- Joins a robot's lower arm to its forearm drive. Datum: the elbow axis; x back, z up, y along the axis toward the lower arm.
- Elbow reducer: flange seat at y = 95, pilot 202 mm, reaching 33 mm in; 12 M10 on 220 mm.
- Elbow motor on the other side: face at y = 45, 130 mm square, pilot 110 mm, 4 M8 on 145 mm.
- Forearm gear unit: face at x = -160, held by 5 M10 and two 8 mm dowels. Three 80 mm square motors stick back from it, centred (y, z) at (0, 110), (-40, 192) and (-92, 110).
- Stop block, 60 × 92 mm, on the y = 95 face at x = -130, z = 177; cables enter through its 40 mm bore. Blow: 64 kN.
- The lower arm starts at y = 110.
- Also carried: the rear cover on 3 M6; a hose clip, a harness clip and an eye bolt on one M8 each; an M10 grease inlet; a 6 mm hole for the homing gauge's pin; a 38 × 52 × 7 mm shaft seal between the elbow motor and its reducer.
- Elbow torque: 3,300 N m at peak.
- Paint mist; 800 a year.

It hangs at the end of the lower arm, so weight counts. I cast it in A356, in sand, round one core that stands in a large side window. The wrist motors reach back through that window and an opening in the front wall, and the rear is open for wiring.

A 260 mm drum holds the elbow drive, with the reducer bored from one side and the motor seat from the other. General walls are 9 mm. The front wall carries the whole forearm and is 20 mm thick. Two 20 mm ribs brace it on the drum.

The stop's 64 kN would tear at a 9 mm wall. Behind the block I leave a web 50 mm deep, which takes three M12 tapped 35 deep and two dowels and merges the front wall into the drum. The far wall above the drum is 15 mm. The cable bore passes through this region and leaves only 10 mm of the front wall's thickness, and the trough that turns the cables to the rear leaves only 29 mm of the web's depth beside it. This is its weak spot, to be inspected after a hard hit.

The part in CadQuery (millimetres):

```python
"""Elbow housing."""

import math
import cadquery as cq

PITCH = {3: 0.5, 4: 0.7, 5: 0.8, 6: 1, 8: 1.25, 10: 1.5, 12: 1.75, 16: 2, 20: 2.5, 24: 3}  # ISO 261
DRAFT = 1.5
STOCK = 3
LEAD_IN = 0.5
PILOT_PLAY = 0.1
WAYS = {"+X": (1, 0, 0), "-X": (-1, 0, 0), "+Y": (0, 1, 0), "-Y": (0, -1, 0), "+Z": (0, 0, 1), "-Z": (0, 0, -1)}

ELBOW_MOTOR_PILOT, ELBOW_MOTOR_PCD = 110, 145  # AC servo motor 200 V 2.2 kW, 10.5 N m, 4000 rpm, 130 frame, with 24 V brake and absolute encoder
J3_GEAR_PILOT, J3_GEAR_BOLTS = 202, (220, 12)  # cycloidal reducer, size 160, 125 to 1, 1600 N m, with main bearings
ELBOW_FACE = 95
MOTOR_FACE = -160
J3_MOTOR_SEAT = 45
DRUM_R = 130
ELBOW_WALL = 9
HOUSING_SECTIONS = [(MOTOR_FACE - 8, -145, ELBOW_FACE + 2, -41, 248, 80, 30, 5), (-80, -143, ELBOW_FACE + 2, -98, 254, 80, 30, 5), (36, -140, ELBOW_FACE + 2, -118, 250, 80, 30, 5)]
WINDOW = [(-140, 20, 10), (-88, 20, 10), (-108, -70, 20), (-108, -170, 0), (70, -170, 0), (70, 203, 0), (-140, 203, 0)]
MOTOR_OPENING = [(-175, 66, 0), (44, 66, 6), (44, 154, 6), (4, 154, 4), (4, 236, 8), (-88, 236, 8), (-88, 203, 3), (-175, 203, 0)]
CASE_BOLTS, CASE_DOWELS = [(66, 208), (22, 224), (68, 18), (-15, -20), (-95, 36)], [(72, 160), (25, 0)]
ELBOW_WEB = [(-150, -100, 0), (-96, -100, 0), (-96, 228, 10), (-150, 228, 0)]  # x, z: merges the front wall into the drum, and takes the stop block's screws
SIDE_WALL, CABLE_TROUGH = 15, 66  # the far wall over the drum, and y of the trough in which the harness turns to the rear
GUSSET, GUSSET_Z = [(-145, -115, 0), (-134, -115, 0), (-73, 24, 20), (-73, 50, 0), (-145, 50, 0)], ((-52, -32), (45, 65))  # x, y: two ribs brace the front wall on the drum
BLOCK_AT = (-130, 177)
CABLE_BORE = 40
BLOCK_BOLTS, BLOCK_DOWELS = [(-17, 34), (17, 34), (17, -34)], [(-17, -33), (0, 32)]
EARS = [(58, 170), (150, 30), (108, -108)]
GUIDE_REACH = 42
HOOD_CLIP = (-10, GUIDE_REACH)
ELBOW_EYE = (-133, -40)
ELBOW_PARTING = 67


def ring(pcd, count):
    """Evenly spaced points on a bolt circle, half a step off the first axis."""
    angles = [math.radians((180 + 360 * k) / count) for k in range(count)]
    return [(pcd / 2 * math.cos(a), pcd / 2 * math.sin(a)) for a in angles]


def point(up, level, at=(0, 0)):
    """The point at level on the axis of up, with at on the two other axes."""
    a, b = at
    return {"X": (level, a, b), "Y": (a, level, b), "Z": (a, b, level)}[up[1]]


def spot(up, level, at=(0, 0)):
    """A plane at that point, with its z along up."""
    return cq.Plane(point(up, level, at), point(up, 0, (1, 0)), WAYS[up])


def outline(plane, corners):
    """A closed wire on the plane through corners (u, v) or (u, v, radius)."""
    if sum(a[0] * b[1] - a[1] * b[0] for a, b in zip(corners, corners[1:] + corners[:1])) < 0:
        corners = corners[::-1]
    bends = []
    for a, b, c in zip(corners[-1:] + corners, corners, corners[1:] + corners[:1]):
        here, r = cq.Vector(b[0], b[1]), b[2] if len(b) > 2 else 0
        if not r:
            bends.append([here])
            continue
        p, q = (cq.Vector(a[0], a[1]) - here).normalized(), (cq.Vector(c[0], c[1]) - here).normalized()
        half = p.getAngle(q) / 2
        bends.append([here + p * (r / math.tan(half)), here + (p + q).normalized() * (r / math.sin(half) - r), here + q * (r / math.tan(half))])
    end = bends[-1][-1]
    wire = cq.Workplane(plane).moveTo(end.x, end.y)
    for bend in bends:
        if (bend[0] - end).Length > 1e-6:
            wire = wire.lineTo(bend[0].x, bend[0].y)
        if len(bend) > 1:
            wire = wire.threePointArc((bend[1].x, bend[1].y), (bend[2].x, bend[2].y))
        end = bend[-1]
    return wire.close()


def oblong(u, v, r=0):
    return [(u[0], v[0], r), (u[1], v[0], r), (u[1], v[1], r), (u[0], v[1], r)]


def seen_from(up, corners):
    """Corners on the two other axes, as they lie in spot(up, ...)."""
    return [(c[0], c[1] if up in ("+X", "-Y", "+Z") else -c[1], *c[2:]) for c in corners]


def slab(up, level, corners, height, draft=DRAFT, edge=0):
    """An outline drawn from level along up, with draft, and its far edge rounded."""
    part = outline(spot(up, level), seen_from(up, corners)).extrude(height, taper=draft)
    if edge:
        part = part.faces((">" if up[0] == "+" else "<") + up[1]).edges().fillet(edge)
    return part


def turned(profile, up="+Z", level=0, at=(0, 0)):
    """A profile (r, z) revolved about the axis up through at, with z from level."""
    base = spot(up, level, at)
    plane = cq.Plane(base.origin, base.xDir, base.yDir * -1)
    return outline(plane, profile).revolve(360, (0, 0, 0), (0, 1, 0))


def boss(up, level, at, d, height, edge=0):
    """A drafted round boss, d across at level."""
    return turned([(0, 0), (d / 2, 0), (d / 2 - height * math.tan(math.radians(DRAFT)), height, edge), (0, height)], up, level, at)


def seat(up, level, d, rise, at=(0, 0), fit=False):
    """A round face or bore that looks along up: its floor lies at level and its mouth rise above that."""
    mouth = [(d / 2, rise - LEAD_IN), (d / 2 + LEAD_IN, rise)] if fit else [(d / 2, rise)]
    return turned([(0, 0), (d / 2, 0), *mouth, (0, rise)], up, level, at)


def flat(up, level, u, v, rise, r=11):
    """A milled face, pocket or keyway between the limits u and v, with corners of radius r."""
    return slab(up, level, oblong(u, v, r), rise, 0)


def drilled(kind, size, depth, run_out):
    """Diameter and depth of the drill that makes or opens these holes."""
    if kind == "tap":
        return round(size - PITCH[size] + 0.01, 1), depth + 2 * PITCH[size]
    if kind == "ream":
        return round(size - 0.2, 1), depth + run_out
    return size, depth


def holes(up, level, at, kind, size, depth, sink=0, sink_d=0, run_out=1):
    """Holes from level inward: "tap", "drill" or "ream". sink is the height of a counterbore above level, and run_out how far the drill goes past the reamer."""
    d, deep = drilled(kind, size, depth, run_out)
    profile = [(0, -deep - d / 2 / math.tan(math.radians(70))), (d / 2, -deep)]
    profile += [(d / 2, 0)] if kind == "drill" else [(d / 2, -depth), (size / 2, -depth), (size / 2, 0)]
    if sink:
        profile += [(sink_d / 2, 0), (sink_d / 2, sink)]
    profile += [(0, sink)]
    return cq.Workplane().newObject([turned(profile, up, level, p).val() for p in at])


def gauge_hole(up, level, at, depth=7):
    """One on each side of every joint. With the axis at zero the two lie in one plane with it, and take the pins of the homing gauge"""
    return holes(up, level, [at], "ream", 6, depth, run_out=0.2)


def block_holes(at, kind, depth):
    return holes("+Y", ELBOW_FACE, [(BLOCK_AT[0] + u, BLOCK_AT[1] - v) for u, v in at], kind, 12, depth)


def elbow_corners(y0, y1, z0, z1, near, far, taper, wall=0):
    return [(y0 + wall, z0 + taper + wall, near - wall), (y1 - wall, z0 + wall, far - wall), (y1 - wall, z1 - wall, far - wall), (y0 + wall, z1 - taper - wall, near - wall)]


def elbow_loft(sections, wall=0):
    wires = [outline(spot("+X", x), elbow_corners(*rest, wall)).val() for x, *rest in sections]
    return cq.Workplane(obj=cq.Solid.makeLoft(wires))


def two_way(corners, near, far, edge=0, parting=0, draft=DRAFT):
    """An outline on a parting plane across y, drawn to both sides."""
    return slab("-Y", parting, corners, near, draft, edge).union(slab("+Y", parting, corners, far, draft, edge))


def elbow_skin():
    housing = elbow_loft(HOUSING_SECTIONS).intersect(two_way(oblong((MOTOR_FACE - 5.8, 34), (-200, 300)), 220, 40, 0, ELBOW_PARTING, 1.1))
    housing = housing.union(turned([(0, J3_MOTOR_SEAT - STOCK), (DRUM_R - 1, J3_MOTOR_SEAT - STOCK, 6), (DRUM_R, ELBOW_PARTING), (DRUM_R - 1, ELBOW_FACE + 2), (0, ELBOW_FACE + 2)], "+Y"))
    for x, z in EARS:
        ear = two_way(oblong((-40, 12), (-12, 12), 11), 5, ELBOW_FACE + 2 - ELBOW_PARTING, 0, ELBOW_PARTING)
        turn = 0 if z > DRUM_R else -math.degrees(math.atan2(z, x))
        housing = housing.union(ear.rotate((0, 0, 0), (0, 1, 0), turn).translate((x, 0, z)))
    x, y = HOOD_CLIP
    housing = housing.union(two_way(oblong((x - 17, x + 17), (232, 259), 6), ELBOW_PARTING - y + 16, 13, 3, ELBOW_PARTING))  # hose clip pad
    housing = housing.union(boss("-Y", -20, ELBOW_EYE, 34, 107, 3))  # lifting lug
    return housing.cut(boss("-Y", ELBOW_FACE + 3, (0, 0), J3_GEAR_PILOT - 2 * STOCK, ELBOW_FACE + 1 - ELBOW_PARTING, 5))


def elbow_casting():
    core = elbow_loft(HOUSING_SECTIONS, ELBOW_WALL)
    core = core.intersect(cq.Workplane("YZ", origin=(MOTOR_FACE + 20, 0, 0)).rect(1000, 1000).extrude(400))
    core = core.union(slab("+Y", -180, WINDOW, 220, 0, 8))
    core = core.union(slab("+X", MOTOR_FACE - 10, MOTOR_OPENING, 31, 0))
    x, y = HOOD_CLIP
    for solid in [
        turned([(0, J3_MOTOR_SEAT - STOCK), (DRUM_R + 1, J3_MOTOR_SEAT - STOCK, 5), (DRUM_R + 1, 100), (0, 100)], "+Y"),
        boss("-Y", -19, ELBOW_EYE, 35, 109, 3),
        *[slab("+Z", z0, GUSSET, z1 - z0, 0) for z0, z1 in GUSSET_Z],
        slab("-Y", ELBOW_FACE, ELBOW_WEB, ELBOW_FACE - J3_MOTOR_SEAT, 0, 5),
        slab("-Y", ELBOW_FACE, oblong((-110, 50), (60, 270)), SIDE_WALL, 0),
        slab("-Y", ELBOW_FACE, oblong((16, 80), (156, 184), 8), 34, 0, 3),
        slab("-Y", ELBOW_FACE, oblong((x - 15, x + 15), (232, 270), 6), ELBOW_FACE - y + 14, edge=3),
    ]:  # drum, ribs and bosses
        core = core.cut(solid)
    (x, z), r = BLOCK_AT, CABLE_BORE / 2 + 1
    core = core.union(slab("+Y", J3_MOTOR_SEAT - 10, oblong((x - 6, x + 50), (z - r, z + r), 12), CABLE_TROUGH - J3_MOTOR_SEAT + 10, 0, 10))
    return elbow_skin().cut(core)


ELBOW_CUTS = [
    flat("+Y", ELBOW_FACE, (-185, 190), (-155, 275), STOCK + 1, 32),  # far face
    seat("+Y", 60, J3_GEAR_PILOT + PILOT_PLAY / 2, ELBOW_FACE - 60, fit=True),  # reducer pilot
    seat("+Y", 40, 52, 20, fit=True),  # input seal
    seat("+Y", J3_MOTOR_SEAT - 2, CABLE_BORE, ELBOW_FACE - J3_MOTOR_SEAT + 2, BLOCK_AT),  # cable bore
    block_holes(BLOCK_BOLTS, "tap", 35),  # stop block screws
    block_holes(BLOCK_DOWELS, "ream", 19),  # stop block dowels
    holes("+Y", ELBOW_FACE, ring(*J3_GEAR_BOLTS), "tap", 10, 24),  # reducer screws
    holes("+Y", ELBOW_FACE, EARS, "tap", 6, 13),  # rear cover screws
    holes("+Y", ELBOW_FACE, EARS, "drill", 5, 36),  # ears, right through
    holes("+Y", ELBOW_FACE, [(38, 168)], "tap", 8, 38),  # harness clip
    gauge_hole("+Y", ELBOW_FACE, (0, 148), SIDE_WALL + 2),
    flat("-Y", J3_MOTOR_SEAT, (-68, 68), (-68, 68), STOCK + 1),  # motor face
    seat("-Y", J3_MOTOR_SEAT + 5, ELBOW_MOTOR_PILOT, 5, fit=True),  # motor pilot
    holes("-Y", J3_MOTOR_SEAT, ring(ELBOW_MOTOR_PCD, 4), "tap", 8, 21),  # motor screws
    holes("-Y", -124, [ELBOW_EYE], "tap", 8, 16, 14, 24),  # eye bolt
    holes("-Y", J3_MOTOR_SEAT, [(0, -84)], "tap", 10, 22, 4, 18),  # grease inlet
    flat("-X", MOTOR_FACE, (-165, 120), (-70, 270), 8, 32),  # front face
    holes("-X", MOTOR_FACE, CASE_BOLTS, "tap", 10, 24),  # gear case screws
    holes("-X", MOTOR_FACE, CASE_DOWELS, "ream", 8.05, 11),  # dowels
    holes("+Z", 255, [HOOD_CLIP], "tap", 8, 26, 6, 40),  # hose clip
]

result = elbow_casting()
for cutter in ELBOW_CUTS:
    result = result.cut(cutter)
```
